We need the flooded bow of an underwater vehicle, which holds a camera and two lamps, about 0.4 kg in all. Everything counts from its rear seam and the hull's axis. There the skin is 174 × 119 mm, and the next shell's spigot reaches 16 mm in, 2.2 mm under the skin, with M4 threads 8 mm from the seam at the keel and, 11 mm below the axis, on both flanks. The camera's body is 62 mm across and 60 mm long, 4 mm below the axis; its back, at 98 mm, has three M3 threads on a 48 mm circle and an 18 mm cable gland, 5 mm below its centre. Its front, at 158 mm, must stay clear. The lamps are 26 mm across and 50 mm long, 58 mm either side and also 4 mm below the axis, with their backs at 114 mm; each has a cable with a 15 mm plug, which must pass through behind it. A foam block ends at 65 mm, held by an M5 screw 37 mm below the axis. Ten a year.

The shape is free-form with deep pockets, and only ten are made a year, so it is sintered in PA12. The wall is 4 mm; at the seam it thins to a 1.9 mm lip, with 0.3 mm of play on the spigot.

The nose ends at 157 mm, just behind the camera's front. The camera slides into a 62.4 mm pocket with about 3 mm of nylon round it, and is screwed through a 4 mm back wall; a 20 mm hole passes the gland.

The bow is low where the lamps sit, so it stays solid round their 26.3 mm bores. A set screw from below, in an insert, clamps each lamp. The camera's pocket and the lamps' bores break out through the falling skin, and a 0.35 mm rounding takes away the feather edges there.

A 2.5 mm rib at 65 mm stops the foam, and a boss on the keel takes its screw. Two 8 mm holes in the belly flood the nose, and one of 3 mm lets the air out.

The part in CadQuery (millimetres):

```python
"""Nose shell. x runs forward, with the rear seam at x = 920; y runs to port, and z up from the hull's axis."""

import math
import cadquery as cq

HULL = [  # x, half width, ridge line, keel, height of the widest line, rise of the ridge, fullness of the back
    (66, 73, 24, -30, -4, 1, 3.4),
    (72, 79, 29, -35, -4, 1, 3.3),
    (88, 84, 34, -41, -4, 2, 3.0),
    (150, 87, 50, -55, -2, 8, 2.6),
    (212, 89, 64, -67, 0, 12, 2.7),
    (257, 90, 70, -71, 1, 14, 2.9),
    (300, 90, 73, -73, 2, 15, 3.1),
    (342, 90, 74, -74, 3, 16, 3.2),
    (815, 90, 74, -74, 3, 16, 3.2),
    (860, 88, 68, -69, 2, 17, 3.1),
    (920, 87, 57, -62, 0, 18, 3.0),
    (980, 85, 43, -52, -3, 16, 2.8),
    (1037, 81, 27, -38, -4, 10, 2.5),
    (1060, 76, 19, -29, -4, 6, 2.3),
    (1072, 71, 11, -20, -4, 3, 2.3),
    (1077, 65, 3, -11, -4, 1, 2.3),
]
AXIS_Z = 74
BOW_X = HULL[-1][0]
NOSE_SEAM = 920
SEAM_GAP = 0.8
WALL = 4
LIP = 1.9
LAP = 16
SPOT_DEPTH = 0.4
NOSE_ANGLES = (-10, -90, -170)
FLOOD_D, FLOOD_Y = 8, 22  # flood holes in the belly
FLOOD_X = 1000
VENT_D = 3  # air leaves through the ridge as the shells flood
VENT_X = 994
RIB_T = 2.5
RIB_INSET = 9
NOSE_RIB_X = 985
FLOAT_BOSS = (13, 12)
NOSE_BOSS_Z = -37
CABLE_PLUG_D = 15
WAY_D = CABLE_PLUG_D + 2
LOW_Z = -4
BARREL_D = 62
BARREL_X = 1018
BARREL_L = 60
BARREL_PORT = (0, -5)
BARREL_PCD = 48
LAMP_D, LAMP_Y, LAMP_X, LAMP_L, LAMP_SCREW_X = 26, 58, 1034, 50, 1041
CLEAR = {3: 3.4, 4: 4.5}


def polar(radius, angle):
    return radius * math.cos(math.radians(angle)), radius * math.sin(math.radians(angle))


def hull_row(x):
    """The hull's sizes at x, on curves that pass through the rows and never overshoot them."""
    rates = [[(v - u) / (b[0] - a[0]) for u, v in zip(a, b)] for a, b in zip(HULL, HULL[1:])]
    slopes = [rates[0], *([2 * p * q / (p + q) if p * q > 0 else 0 for p, q in zip(a, b)] for a, b in zip(rates, rates[1:])), rates[-1]]
    k = min(max(sum(row[0] <= x for row in HULL) - 1, 0), len(HULL) - 2)
    h = HULL[k + 1][0] - HULL[k][0]
    t = (x - HULL[k][0]) / h
    return [(1 + 2 * t) * (1 - t) ** 2 * a + t * (1 - t) ** 2 * h * p + t * t * (3 - 2 * t) * b + t * t * (t - 1) * h * q
            for a, b, p, q in zip(HULL[k], HULL[k + 1], slopes[k], slopes[k + 1])][1:]


def skin_point(x, angle, inset=0):
    """A point of the skin, or of a surface inside it: an elliptic belly under a full back with a ridge. 0 is port, 90 the ridge."""
    half, top, keel, mid, rise, n = hull_row(x)
    side_in, top_in, keel_in = (inset * math.hypot(1, b - a) for a, b in zip(hull_row(x - 0.5)[:3], hull_row(x + 0.5)[:3]))
    half, high, deep = half - side_in, top - top_in - mid, mid - keel - keel_in
    across, up = polar(1, angle)
    if up < 1e-9:
        return cq.Vector(x, half * across, mid + deep * up)
    inner, outer = 0.5, 1.5
    for _ in range(32):
        k = (inner + outer) / 2
        y = k * abs(across)
        inner, outer = (k, outer) if y < 1 and k * up * high < (high - rise) * (1 - y ** n) ** (1 / n) + rise * (1 - y) else (inner, k)
    return cq.Vector(x, half * inner * across, mid + high * inner * up)


def on_skin(x, angle):
    """A place on the skin, with z pointing out."""
    normal = (skin_point(x, angle + 1) - skin_point(x, angle - 1)).cross(skin_point(x + 1, angle) - skin_point(x - 1, angle))
    return cq.Plane(origin=skin_point(x, angle), normal=normal)


def skin(x0, x1, inset=0):
    """The hull as a solid from x0 to x1, lofted through sections that stand closer where the ridge line is steep."""
    fine = [x0 + (x1 - x0) * k / 200 for k in range(201)]
    run = [0]
    for a, b in zip(fine, fine[1:]):
        run.append(run[-1] + math.hypot(b - a, 2 * (hull_row(b)[1] - hull_row(a)[1])))
    count = max(round(run[-1] / 12), 3)
    stations = [fine[sum(r <= run[-1] * k / count for r in run) - 1] for k in range(1, count)]
    sections = []
    for x in [x0, *stations, x1]:
        sides = [[skin_point(x, a, inset) for a in range(start, start + 181, 10)] for start in (-90, 90)]
        sections.append(cq.Wire.assembleEdges([cq.Edge.makeSpline(points, parameters=list(range(len(points)))) for points in sides]))
    return cq.Workplane(obj=cq.Solid.makeLoft(sections))


def across(x, z=0):
    """A workplane across the hull at x, with its normal pointing forward."""
    return cq.Workplane("YZ", origin=(x, 0, z))


SIDES = (1, -1)
NOSE_SPOTS = [on_skin(NOSE_SEAM + LAP / 2, angle) for angle in NOSE_ANGLES]
BARREL_HOLES = [polar(BARREL_PCD / 2, angle) for angle in (90, 210, 330)]
LAMPS = [(side * LAMP_Y, 0) for side in SIDES]


def float_boss(x, z):
    """A boss on the keel from x forward."""
    width, length = FLOAT_BOSS
    block = (
        cq.Workplane()
        .box(2 * length, width, AXIS_Z, centered=(True, True, False))
        .translate((x + length / 2, 0, z + width / 2 - AXIS_Z))
    )
    return skin(x, x + length, LIP).intersect(block)


room = (
    skin(NOSE_SEAM, LAMP_X + 20, WALL)
    .cut(across(BARREL_X - WALL, LOW_Z).circle(BARREL_D / 2 + 3).extrude(BARREL_L))
    .cut(across(LAMP_X - WALL, LOW_Z).pushPoints(LAMPS).rect(LAMP_D + 30, 2 * LAMP_D + 20).extrude(LAMP_L))
)
rib = skin(NOSE_RIB_X, NOSE_RIB_X + RIB_T, LIP).cut(skin(NOSE_RIB_X - RIB_T, NOSE_RIB_X + 2 * RIB_T, RIB_INSET))

shell = (
    skin(NOSE_SEAM + SEAM_GAP, BOW_X)
    .cut(room)
    .cut(skin(NOSE_SEAM - 1, NOSE_SEAM + LAP, LIP))
    .union(rib)
    .union(float_boss(NOSE_RIB_X, NOSE_BOSS_Z))
    # bore for the insert of a float's screw
    .cut(across(NOSE_RIB_X, NOSE_BOSS_Z).circle(3).extrude(FLOAT_BOSS[1]))
    # barrel, its port and its screws
    .cut(across(BARREL_X, LOW_Z).circle(BARREL_D / 2 + 0.2).extrude(BARREL_L + 5))
    .cut(across(BARREL_X, LOW_Z).pushPoints([BARREL_PORT]).circle(10).extrude(1.5 * WALL, both=True))
    .cut(across(BARREL_X, LOW_Z).pushPoints(BARREL_HOLES).circle(CLEAR[3] / 2).extrude(1.5 * WALL, both=True))
    # lamps and their cable ways
    .cut(across(LAMP_X, LOW_Z).pushPoints(LAMPS).circle(LAMP_D / 2 + 0.15).extrude(LAMP_L))
    .cut(across(LAMP_X, LOW_Z).pushPoints(LAMPS).circle(WAY_D / 2).extrude(1.5 * WALL, both=True))
)

# no feather edge where the bores break out
shell = (
    shell.faces("%CYLINDER")
    .filter(lambda face: face.BoundingBox().xmax > BOW_X - 1)
    .edges("%BSPLINE")
    .fillet(0.35)
)

# lamp screws
shell = shell.cut(
    cq.Workplane(origin=(LAMP_SCREW_X, 0, LOW_Z - LAMP_D / 2))
    .pushPoints([(0, side * LAMP_Y) for side in SIDES])
    .circle(2.5)
    .extrude(15, both=True)
)

# lap screws
lap_holes = [cq.Workplane(spot).cylinder(2 * WALL, CLEAR[4] / 2).val() for spot in NOSE_SPOTS]
lap_seats = [
    cq.Workplane(spot).workplane(offset=-SPOT_DEPTH).cylinder(WALL, 4.2, centered=(True, True, False)).val()
    for spot in NOSE_SPOTS
]
shell = shell.cut(cq.Workplane().newObject(lap_holes)).cut(cq.Workplane().newObject(lap_seats))

# flood holes and vent
shell = shell.cut(
    cq.Workplane(origin=(FLOOD_X, 0, -15))
    .pushPoints([(0, side * FLOOD_Y) for side in SIDES])
    .circle(FLOOD_D / 2)
    .extrude(-AXIS_Z)
)
shell = shell.cut(
    cq.Workplane(origin=skin_point(VENT_X, 90).toTuple()).circle(VENT_D / 2).extrude(2 * WALL, both=True)
)

result = shell
```
